Needed: 12,000 covers a year for the position encoder at the rear of a servo motor. The cover keeps out water (IP67), protects the encoder in parcel handling, and carries its receptacle. Take the joint with the motor's housing as datum, with depths rearward.

- Housing: spigot 71.93, 3.8 long, with an O-ring in it; four M3 threads at radius 44.5, at 27, 126, 207 and 306° from the top, clockwise as seen from the rear.
- Encoder: 53 across, reaching depth 27. Leads run round it out to 69 across, up to depth 26.
- Receptacle: pointing up, centred at depth 19 and 16.5 to the left, seen from the rear; flange 22 square, four M2.5 screws 16 apart, body 12.6 across.
- A warning label, 37 × 26, goes on the rear end.
- The machine leaves 50 behind the joint. Temperature about 100 °C.

Water, knocks and a side-mounted receptacle ask for a rigid closed cup, and A380 die casting forms it with pad and lugs in one piece. A slide shapes the pad. The wall is about 3 mm, the end 2.7, and the whole is 31 long, so the encoder keeps 1.3 mm to the end wall.

Only the first 5 mm of the bore is turned, to 72, for the O-ring. Behind it the cast wall tapers by 1.8° and still clears the leads.

The receptacle's pad lies 40.7 above the axis. That makes it flat over its full width and leaves at least 0.9 mm of metal under the M2.5 holes, which stay blind, so no water follows the threads. A cored hole thins the heavy corner of the pad. The label lies in a recess 0.3 deep, which guards its edges.

The model, in CadQuery:

```python
"""Encoder cup.

The origin lies on the axis in the joint's plane: x up, y to the right as seen from the rear, z forward, so depths are negative.
Stations named *_Z count from the motor's front mounting face, 158 ahead of the joint.
"""

import math
import cadquery as cq

DRAFT = 1.5
LEAD_IN = 0.5
CLEAR = {2: 2.4, 2.5: 2.9, 3: 3.4, 4: 4.5, 6: 6.6}  # clearance holes
PAD_TAP = (2.5, 4.2, 4.9)
PITCH = {2: 0.4, 2.5: 0.45, 3: 0.5, 4: 0.7, 5: 0.8, 6: 1, 12: 1}
FLANGE_T = 12
COLLAR_L = 6
FRAME_L = 62
FRAME_Z = -FLANGE_T - COLLAR_L
HOUSING_Z = FRAME_Z - FRAME_L
HUB_END = 78
CUP_Z = HOUSING_Z - HUB_END
CUP_L, CUP_D, CUP_END_D, CUP_BORE, CUP_SEAT_L, CUP_END_T, CUP_EDGE_R = 31, 78, 76.4, 72, 5, 2.7, 2.5
CUP_FLANGE_D, CUP_FLANGE_T, CUP_LUG_W, CUP_LUG_EDGE, CUP_SCREW_R, CUP_SCREW_ANGLES = 81, 3.5, 20, 4, 44.5, (27, 126, 207, 306)
SIGNAL_Z, SIGNAL_Y, SIGNAL_PAD_W, SIGNAL_PAD_H = -177, -16.5, 24, 40.7  # CM10 receptacle, 10 pins
SIGNAL_HOLES = 16
SIGNAL_BORE = 13
PAD_CORE_AT, PAD_CORE_D, PAD_CORE_DEPTH = (35.3, -23.3), 6, 8
WARNING_W = 26
WARNING_H = 37
WARNING_Y = -2
WARNING_RIM = 2.5
LABEL_SINK = 0.3


def polar(radius, angle):
    return radius * math.cos(math.radians(angle)), radius * math.sin(math.radians(angle))


def lean(length, angle=DRAFT):
    """How far a drafted wall moves in over that length."""
    return length * math.tan(math.radians(angle))


def outline(points):
    """A sketch through corners (x, y) or (x, y, corner radius)."""
    sketch = cq.Sketch().polygon([p[:2] for p in [*points, points[0]]])
    for p in points:
        if len(p) > 2:
            corner = cq.selectors.NearestToPointSelector((p[0], p[1], 0))
            sketch = sketch.reset().vertices(corner).fillet(p[2])
    return sketch.reset()


def turned(points):
    """The solid revolved about z, through corners (r, z) or (r, z, corner radius)."""
    return cq.Workplane("XZ").placeSketch(outline(points)).revolve(360, (0, 0, 0), (0, 1, 0))


def deck(height):
    """A workplane on top of the motor: its x runs rearward, its z up."""
    return cq.Workplane(cq.Plane(origin=(height, 0, 0), xDir=(0, 0, -1), normal=(1, 0, 0)))


def square_of(pitch, x=0, y=0):
    return [(x + i * pitch / 2, y + j * pitch / 2) for i in (-1, 1) for j in (-1, 1)]


def tapped_hole(d, thread, drilled):
    """A blind tapped hole from z = 0 down, with the drill's point."""
    core = (d - PITCH[d]) / 2
    return turned([(0, 0), (d / 2, 0), (d / 2, -thread), (core, -thread), (core, -drilled), (0, -drilled - lean(core, 20))])


def cup_lugs():
    """The four square lugs of the encoder cup's joint, each with its screw in the outer corner."""
    inward = (CUP_LUG_W - 2 * CUP_LUG_EDGE) / 2
    centres = [tuple(v - math.copysign(inward, v) for v in polar(CUP_SCREW_R, a)) for a in CUP_SCREW_ANGLES]
    return cq.Sketch().push(centres).rect(CUP_LUG_W, CUP_LUG_W).reset().vertices().fillet(3).reset()


def cup_skin():
    """The encoder cup outside, with the receptacle's pad and the label's recess."""
    body = turned([(0, 0), (CUP_FLANGE_D / 2, 0), (CUP_FLANGE_D / 2 - lean(CUP_FLANGE_T, 3), -CUP_FLANGE_T, 0.5),
                   (CUP_D / 2, -CUP_FLANGE_T, 0.6), (CUP_END_D / 2, -CUP_L, CUP_EDGE_R), (0, -CUP_L)])
    lugs = cq.Workplane("XY").placeSketch(cup_lugs()).extrude(-CUP_FLANGE_T, taper=3)
    wide, narrow = SIGNAL_PAD_W / 2 + 0.3, SIGNAL_PAD_W / 2 + 0.3 - lean(CUP_L, 1)
    end = CUP_L - 0.1
    pad = deck(SIGNAL_PAD_H).placeSketch(
        outline([(0, SIGNAL_Y - wide), (end, SIGNAL_Y - narrow, 1), (end, SIGNAL_Y + narrow, 1), (0, SIGNAL_Y + wide)])
    ).extrude(-22)
    pad_core = cq.Workplane("XY").center(*PAD_CORE_AT).circle(PAD_CORE_D / 2).extrude(-PAD_CORE_DEPTH, taper=3.5)
    label = (
        cq.Sketch()
        .push([(0, WARNING_Y)])
        .rect(WARNING_H + 2 * WARNING_RIM, WARNING_W + 2 * WARNING_RIM)
        .reset()
        .vertices()
        .fillet(1)
        .reset()
    )
    recess = cq.Workplane("XY", origin=(0, 0, -CUP_L)).placeSketch(label).extrude(LABEL_SINK, taper=20)
    return body.union(lugs).union(pad).cut(pad_core).cut(recess)


def cup_room():
    """Corners of the cup's cast inside, behind the O-ring's seat."""
    r = CUP_BORE / 2 - 0.3
    return [(r, -CUP_SEAT_L), (r - lean(CUP_L - CUP_END_T - CUP_SEAT_L, 1.8), CUP_END_T - CUP_L, 1.5), (0, CUP_END_T - CUP_L)]


bore = CUP_BORE / 2
inside = turned([(0, 0), (bore + LEAD_IN, 0), (bore, -LEAD_IN), (bore, -CUP_SEAT_L), *cup_room()])
screws = (
    cq.Workplane("XY")
    .pushPoints([polar(CUP_SCREW_R, a) for a in CUP_SCREW_ANGLES])
    .circle(CLEAR[3] / 2)
    .extrude(-CUP_FLANGE_T)
)
signal_bore = deck(SIGNAL_PAD_H).center(CUP_Z - SIGNAL_Z, SIGNAL_Y).circle(SIGNAL_BORE / 2).extrude(-18)
pad_tap = tapped_hole(*PAD_TAP).val()
signal_taps = (
    deck(SIGNAL_PAD_H)
    .pushPoints(square_of(SIGNAL_HOLES, CUP_Z - SIGNAL_Z, SIGNAL_Y))
    .eachpoint(lambda loc: pad_tap.moved(loc), useLocalCoordinates=True)
)

result = cup_skin().cut(inside).cut(screws).cut(signal_bore).cut(signal_taps)
```
